- Holds the shape of a drone's wing ahead of its aileron.
- Datum: y aft from the leading edge, z up from the flat underside, in mm.
- The wing is 26.3 thick at most. Its top is level only from about y = 64 to 70, then curves down at a radius of 400 to z = 15.5 at y = 162, and falls straight to 0.5 at y = 225.
- The shell's inner face lies 2.25 inside that contour.
- A 14 mm spar tube passes at y = 63, z = 13.
- A thin rear spar has its front face at y = 166.3.
- Servo leads pass near y = 100, z = 11.
- Ribs stand 49 apart. In a 4 g pull-up each gathers air load of about 2.7 N.
- 14 in each aircraft: 1,680 a year.

A load of 2.7 N per rib is small, so weight and repeatability decide. I use 2 mm structural foam sheet. At 1,680 identical pieces a year a steel-rule die pays, and it cuts outline and holes in one stroke.

The edge lies 2.3 mm inside the wing's contour, which leaves 0.05 mm for glue against the shell. The rear is cut square at y = 166.3 to bond to the rear spar.

The spar hole is 14.2 mm, a sliding fit with room for epoxy, and keeps over 3 mm of foam above and below. A slot of 30 × 10 mm passes the leads. Two more, 28 × 11 and 32 × 6 mm, only save weight. All have round ends, and at least 7 mm of foam stands between neighbouring openings.

The sloping top edge sets the height of the 32 × 6 mm slot. At 8 mm high and centred at z = 10, it would leave only 1.25 mm of foam above its rear end, less than the sheet's thickness, and the die would crush or break so thin a strip. Centred at y = 140, z = 9, the 6 mm slot leaves 3 mm.

CAD program (CadQuery, mm):

```python
"""Short rib."""

import math
import cadquery as cq

PLAY = 0.2
CHORD = 225
UPPER = [(CHORD, 0.5, 0), (116.5, 26.3, 400), (45, 26.3, 180), (10.5, 19, 38), (0, 9.6, 4), (0, 7.3, 0)]
LOWER = [UPPER[-1], (0, 4.6, 3), (7.5, 1.7, 25), (36, 0, 400), (CHORD, 0, 0)]
BACK_SLOPE = (UPPER[1][1] - UPPER[0][1]) / (CHORD - UPPER[1][0])
CORE_INSET = 0.25
LINER = 2
RIB = 2
RIB_INSET = CORE_INSET + LINER + 0.05
SPAR_AT = (63, 13)
SPAR_D = 14
HOSE_Y = 102
HINGE_Y = 169
HINGE_GAP = 1.2
REAR_SPAR = 1.5


def contour(corners, inset=0.0):
    """Straights and arcs along rounded corners, moved inward by inset."""
    points = [cq.Vector(u, v) for u, v, _ in corners]
    ways = [(b - a).normalized() for a, b in zip(points, points[1:])]
    inward = [cq.Vector(-way.y, way.x) * inset for way in ways]
    first, last = points[0] + inward[0], points[-1] + inward[-1]
    path = cq.Workplane("YZ").moveTo(first.x, first.y)
    for k in range(1, len(points) - 1):
        leg = corners[k][2] * math.tan(ways[k - 1].getAngle(ways[k]) / 2)
        start = points[k] - ways[k - 1] * leg + inward[k - 1]
        end = points[k] + ways[k] * leg + inward[k]
        path = path.lineTo(start.x, start.y).tangentArcPoint((end.x, end.y), relative=False)
    return path.lineTo(last.x, last.y)


def wing_section(inset=0.0, end=CHORD):
    """The wing's section, made smaller by inset and cut off square at end."""
    top = end + inset * math.sin(math.atan(BACK_SLOPE))
    corners = [(top, UPPER[0][1] + BACK_SLOPE * (CHORD - top), 0), *UPPER[1:-1], *LOWER[1:-1], (end, 0, 0)]
    return contour(corners, inset).close()


end = HINGE_Y - HINGE_GAP - REAR_SPAR

result = (
    wing_section(RIB_INSET, end)
    .moveTo(*SPAR_AT).circle((SPAR_D + PLAY) / 2)
    .moveTo(34, 12).slot2D(28, 11)
    .moveTo(140, 9).slot2D(32, 6)  # leaves 3 mm of foam under the sloping top edge
    .moveTo(HOSE_Y, 11).slot2D(30, 10)  # servo leads
    .extrude(RIB / 2, both=True)
)
```
